- Roof of a 15.3 g toy quadcopter: covers the circuit board and locates the tops of four motors.
- Datum, mm: z = 0 on the board's top, origin at its middle, nose toward -y.
- Seam outline to match: an X with flanks 10.8 from the middle, ends 18.8 wide at y = ±13.2, and 8.9 rounds on the motors.
- Motors: 6.0 cans at (±16.8, ±16.8), faces at z = 3.4. Propeller hubs, 2.8 across, start at z = 4.2.
- Blades sweep 15 round each motor; lowest edge z = 4.4 at radius 7, 5.2 at radius 12.
- Thread-forming 1.2 screws from below at (±11, ±11), tips at z = 2.4.
- Nose: 5.2 neck along y, axis z = -1.05.
- Tail: switch 1.4 high; its 1.3 lever moves ±0.75.
- Antenna tip at (-6, 7).
- Falls of 1 m, indoors.
- 200,000 a year.

Four motor seats, four screw bosses and a thin domed roof in one piece call for an injection moulding. ABS is tough and takes paint on the outside.

The mould parts at the seam. The dome's widest line lies 0.4 mm beyond it, so the sides have draft, and the nose and switch notches are open toward the seam. No slides are needed.

Each motor cap has a 6.16 mm bore with three crush ribs that narrow to 5.92 mm, so they grip a 6.0 mm can without glue. Its ceiling at z = 3.4 sets the motor's height. A 3.6 mm hole, eased at the top, clears the foot of the 2.8 mm hub, which dips 0.1 mm into it.

The roof is 0.9 mm thick, 5.4 mm high in the middle and lower along the arms, under the blades. The 2.6 mm bosses have 0.96 mm pilots, 2.9 mm deep, which leaves 0.5 mm beyond the screw tips. The switch notch is 5.2 mm wide, giving a fingernail 1.2 mm beside the lever at either end. A 2.2 mm hole takes the antenna's tip.

The part in build123d (millimetres):

```python
"""Upper shell, built with z = 0 on the board's top; BOARD_Z, SEAM_Z, MOTOR_Z and NOSE_Z count from the ground under the aircraft, 12.8 lower."""

import functools
import math
from bisect import bisect
from itertools import accumulate
from build123d import *

SPACING = 33.6  # between neighbouring rotor axes
HALF = SPACING / 2
ARM = math.hypot(HALF, HALF)  # middle to rotor axis
WALL = 0.9
BOARD_Z, BOARD_T = 12, 0.8  # underside and thickness of the board
SEAM_Z = BOARD_Z + BOARD_T
MOTOR_D = 6
MOTOR_Z = 16.2  # front face
WAIST, SCOOP = 10.8, 11.6  # middle to the hollow of the flanks, and to that of nose and tail
ARM_FLARE = 0.28  # how much the arms stay wider than a hyperbola
ARM_END = 26  # the arms run out inside the pods
SUNK = 0.4  # the domes' widest line lies this far beyond the seam, which gives them draft
BROW_END, BROW_HALF, BROW_EDGE, BROW_DRAFT = 13.2, 9.4, 1.1, 2
POD_D = 8.9
ROOF_CROWN, ROOF_ARM, ROOF_BROW = 5.4, 2.2, 2.9
POD_STEP, CAP_D, CAP_EDGE, CAP_HOLE_D = 3.1, 7.8, 0.8, 3.6
CAP_CEILING = MOTOR_Z - SEAM_Z
CAP_BORE, CRUSH_D, CRUSH_W = MOTOR_D + 0.16, MOTOR_D - 0.08, 0.6  # three crush ribs hold the can, which two fingers pull out
ARM_BLEND, BROW_BLEND, HOLE_EDGE = 0.5, 0.5, 0.25
ROOF_HOLE_D, ROOF_HOLE_AT = 2.2, (-6, 7)
BOSS_D, PILOT_D, PILOT_DEEP = 2.6, 0.96, 2.9
CUP_DRAFT = 0.6
SCREW_AT = 11
SCREW_D = 1.2
NECK_D = 5.2
LEG_T = 0.5
NOSE_Z = BOARD_Z - LEG_T / 2  # the lamp's legs lie flat under the board
SWITCH_H = 1.4
LEVER_W = 1.3
SWITCH_TRAVEL = 1.5
NAIL_ROOM = 1.2  # beside the lever at either end of its travel
LOW = (Align.CENTER, Align.CENTER, Align.MIN)


def tan(degrees):
    return math.tan(math.radians(degrees))


def polar(radius, degrees):
    return Vector(radius, 0).rotate(Axis.Z, degrees)


def pods():
    """The four rotor axes, each with +x pointing outward."""
    return PolarLocations(ARM, 4, 45)


def screws():
    return GridLocations(2 * SCREW_AT, 2 * SCREW_AT, 2, 2)


def turned(profile):
    """A solid of revolution about z from (radius, z) or (radius, z, corner radius) points."""
    with BuildPart(mode=Mode.PRIVATE) as solid:
        with BuildSketch(Plane.XZ) as section:
            Polygon(*[p[:2] for p in profile], align=None)
            for r, z, corner in (p for p in profile if len(p) == 3):
                fillet(section.vertices().sort_by_distance((r, z, 0))[0], corner)
        revolve(axis=Axis.Z)
    return solid.part


def fullness(x, y, wall):
    """1 on the crests of the X-shaped body, falling to 0 on its outline."""
    r = math.hypot(x, y)
    hollow = WAIST if abs(x) > abs(y) else SCOOP
    span = hollow**2 + ARM_FLARE * max(r - hollow, 0) ** 2 - wall * (2 * r + wall)
    return 1 - ((x * x - y * y) / span) ** 2 - (r / (ARM_END - wall)) ** 24


@functools.cache
def plan(wall=0):
    """Points at even steps round the X: hollow flanks that run out into four arms."""
    points = []
    for start in range(0, 360, 45):
        fine = []
        for step in range(361):
            way, near, far = polar(1, start + step / 8), 0, ARM_END
            while far - near > 1e-6:
                r = (near + far) / 2
                near, far = (r, far) if fullness(way.X * r, way.Y * r, wall) > 0 else (near, r)
            fine.append(way * near)
        run = [0, *accumulate((b - a).length for a, b in zip(fine, fine[1:]))]
        for s in (run[-1] * k / 10 for k in range(10)):
            i = bisect(run, s) - 1
            points.append(fine[i] + (fine[i + 1] - fine[i]) * ((s - run[i]) / (run[i + 1] - run[i])))
    return points


def closed(points):
    return Wire(Edge.make_spline(points, periodic=True, parameters=list(range(len(points) + 1))))


@functools.cache
def dome(crown, arm, side, wall=0):
    """The X-shaped dome above (side 1) or below (-1) the seam, lofted through ever smaller copies of its plan; with wall, the room in it."""

    def height(p):
        crest = arm + (crown - arm) * (1 + math.cos(math.pi * p.length / (ARM + 4))) / 2
        return (crest + SUNK - wall) * math.sqrt(max(fullness(p.X, p.Y, wall), 0)) - SUNK

    rings = [[(p.X, p.Y, -side * SUNK) for p in plan(wall)]]
    for size in (0.99, 0.96, 0.91, 0.84, 0.75, 0.65, 0.54, 0.42, 0.3, 0.18):
        rings.append([(p.X * size, p.Y * size, side * height(p * size)) for p in plan(wall)])
    rings.append([(p.X * 0.05, p.Y * 0.05, side * (crown - wall)) for p in plan(wall)])
    return Solid.make_loft([closed(ring) for ring in rings])


@functools.cache
def brow(high, side, wall=0):
    """The arched shelf that fills the hollows at nose and tail; with wall, the room in it."""
    with BuildPart(mode=Mode.PRIVATE) as shelf:
        with BuildSketch(Plane.XZ):
            with Locations((0, -side * SUNK)):
                Ellipse(BROW_HALF - wall, high + SUNK - wall)
        extrude(amount=BROW_END + 1, both=True)
        for end in (1, -1):
            split(bisect_by=Plane((0, end * (BROW_END - wall), 0), z_dir=(0, -end, -side * tan(BROW_DRAFT))))
        fillet([e for face in shelf.faces().filter_by(GeomType.PLANE) for e in face.edges()], BROW_EDGE - wall)
        split(bisect_by=Plane((0, 0, -side * SUNK / 2), z_dir=(0, 0, side)))
    return shelf.part


def neck_notch(seam_z, side):
    """The seat of the barrel's neck in a shell's front wall, open toward the seam."""
    with BuildPart(mode=Mode.PRIVATE) as notch:
        with BuildSketch(Plane.XZ.offset(BROW_END - 1.5)):
            with Locations((0, NOSE_Z - seam_z - side)):
                SlotCenterToCenter(2, NECK_D + 0.2, rotation=90)
        extrude(amount=2)
    return notch.part


def tail_notch(width, high, side):
    """An opening in a shell's rear wall, open toward the seam."""
    with BuildPart(mode=Mode.PRIVATE) as notch:
        with BuildSketch(Plane.XZ.offset(-BROW_END - 0.5)):
            with Locations((0, side * (high - 1) / 2)):
                RectangleRounded(width, high + 1, 0.2)
        extrude(amount=2)
    return notch.part


def creases(skin):
    """The edges on which the roof meets the pods and the brows."""
    roof = skin.faces().filter_by(GeomType.BSPLINE).sort_by(SortBy.AREA)[-1]
    return [e for e in roof.edges() if (e @ 0.5).Z > 0.05 and abs((e @ 0.5).Y) > SCOOP / 2]


@functools.cache
def upper_skin():
    top = CAP_CEILING + WALL
    with BuildPart() as skin:
        add(dome(ROOF_CROWN, ROOF_ARM, 1))
        add(brow(ROOF_BROW, 1))
        with pods():
            add(turned([(0, -1), (POD_D / 2 + 0.04, -1), (POD_D / 2 - 0.05, POD_STEP, 0.3), (CAP_D / 2 + 0.03, POD_STEP), (CAP_D / 2, top, CAP_EDGE), (0, top)]))
        split(bisect_by=Plane.XY)
        fillet([e for e in creases(skin.part) if abs((e @ 0.5).X) > BROW_HALF], ARM_BLEND)
        fillet([e for e in creases(skin.part) if abs((e @ 0.5).X) < BROW_HALF], BROW_BLEND)
    return skin.part


def cap_room():
    """One motor seat, with a lead-in and three crush ribs"""
    bore = CAP_BORE / 2
    with BuildPart(mode=Mode.PRIVATE) as rib:
        for z, crest in ((0.2, bore + 0.2), (1, CRUSH_D / 2 + 0.025), (CAP_CEILING + 0.1, CRUSH_D / 2)):
            with BuildSketch(Plane.XY.offset(z)), Locations((crest, 0)):
                Rectangle(bore + 0.4 - crest, CRUSH_W + 2 * z * tan(CUP_DRAFT), align=(Align.MIN, Align.CENTER))
        loft(ruled=True)
    with BuildPart(mode=Mode.PRIVATE) as seat:
        add(turned([(0, -1), (bore + 0.25, -1), (bore + 0.25, 0.1), (bore + 0.03, 0.6), (bore, CAP_CEILING, 0.3), (0, CAP_CEILING)]))
        with PolarLocations(0, 3, -105, 315):
            add(rib.part, mode=Mode.SUBTRACT)
    return seat.part


@functools.cache
def upper_room():
    with BuildPart() as room:
        add(dome(ROOF_CROWN, ROOF_ARM, 1, WALL))
        add(brow(ROOF_BROW, 1, WALL))
        with pods():
            add(cap_room())
        with screws():  # bosses with their pilot holes
            Cone(BOSS_D / 2, BOSS_D / 2 + 0.08, ROOF_CROWN, align=LOW, mode=Mode.SUBTRACT)
            add(turned([(0, -1), (SCREW_D / 2, -1), (SCREW_D / 2, 0.05), (PILOT_D / 2, 0.3), (PILOT_D / 2 - 0.02, PILOT_DEEP), (0, PILOT_DEEP)]))
    return room.part


def upper_notches():
    return [neck_notch(SEAM_Z, 1), tail_notch(LEVER_W + SWITCH_TRAVEL + 2 * NAIL_ROOM, SWITCH_H + 0.3, 1)]


def upper_holes():
    with BuildPart(mode=Mode.PRIVATE) as holes:
        with Locations((0, 0, CAP_CEILING)), pods():  # the motor's face shows through an eased hole
            add(turned([(0, -0.2), (CAP_HOLE_D / 2, -0.2), (CAP_HOLE_D / 2 + 0.04, WALL - HOLE_EDGE), (CAP_HOLE_D / 2 + 2 * HOLE_EDGE, WALL + HOLE_EDGE), (0, WALL + HOLE_EDGE)]))
        with Locations((*ROOF_HOLE_AT, ROOF_CROWN / 2)):
            Cone(ROOF_HOLE_D / 2 - 0.05, ROOF_HOLE_D / 2 + 0.05, ROOF_CROWN / 2, align=LOW)
    return holes.solids()


with BuildPart() as shell:
    add(upper_skin())
    add(upper_room(), mode=Mode.SUBTRACT)
    add(upper_notches(), mode=Mode.SUBTRACT)
    add(upper_holes(), mode=Mode.SUBTRACT)

result = shell.part
```
